A hydraulic hammer's body is a stack of three steel blocks, drawn together by four rods at its corners. Please design the rod, 160 a year.

From the back face of the stack, the first two blocks are 140 and 330 long and have 21 mm holes. The third has M20 threads, 38 deep. At the back each rod gets a washer 3 thick and a class 10 lock nut 20 high.

Oil and gas push the stack apart with about 33 kN in all, some 800 times a minute, and every blow jars it. Each rod is therefore tightened to 90 kN. The stack must not work loose between services.

At 90 kN an M20 thread, with 245 mm² of stress area, sees 367 MPa. Mild steel would yield, so the rod is quenched and tempered 42CrMo4, which has about twice that.

The stack pushes on each rod with only 8 kN, far below the preload, so the blocks stay shut and the rod feels little of each cycle. The long plain rod helps: 90 kN stretches its 470 mm by about 0.6 mm, and a few hundredths of settling cost little tension.

The lock nut grips only the rod, though. In a dry front thread the rod could still turn, and the two would work loose together. The front 35 mm therefore goes in degreased and with high-strength thread locker, which cures before the nut is tightened. At some 10 N/mm² on 2,200 mm² of thread, 10 mm from the axis, it holds about 220 N·m. Even without any friction, 90 kN on a pitch of 2.5 mm would unscrew the rod with only 36 N·m. At a service the nuts come off, and the rods stay in the front block.

It needs no turned shank. Drawn 20 mm bar passes the 21 mm holes as it comes, so it is only faced, chamfered by 1.5 and threaded for 45 mm at both ends.

The length is 537: 470 through the blocks, 35 in the front thread and 32 out at the back. Washer and nut use 23 of those, and 9 stand clear.

The part in FreeCAD (millimetres):

```python
"""Tie rod, along Z from its back end, which stands 32 behind the stack's back face."""

import FreeCAD as App
import Part
from FreeCAD import Vector

EDGE = 1
BACK_L = 140
CYLINDER_L = 330
FRONT_AT = BACK_L + CYLINDER_L
TIE_D = 20
TIE_IN = 35  # in the front block's thread, with high-strength thread locker
TIE_OUT = 32

TIE_L = TIE_OUT + FRONT_AT + TIE_IN
r, c = TIE_D / 2, 1.5 * EDGE
profile = Part.makePolygon([
    Vector(0, 0, 0),
    Vector(r - c, 0, 0),
    Vector(r, 0, c),
    Vector(r, 0, TIE_L - c),
    Vector(r - c, 0, TIE_L),
    Vector(0, 0, TIE_L),
    Vector(0, 0, 0),
])

result = Part.Face(profile).revolve(Vector(0, 0, 0), Vector(0, 0, 1), 360)
Part.show(result)
```
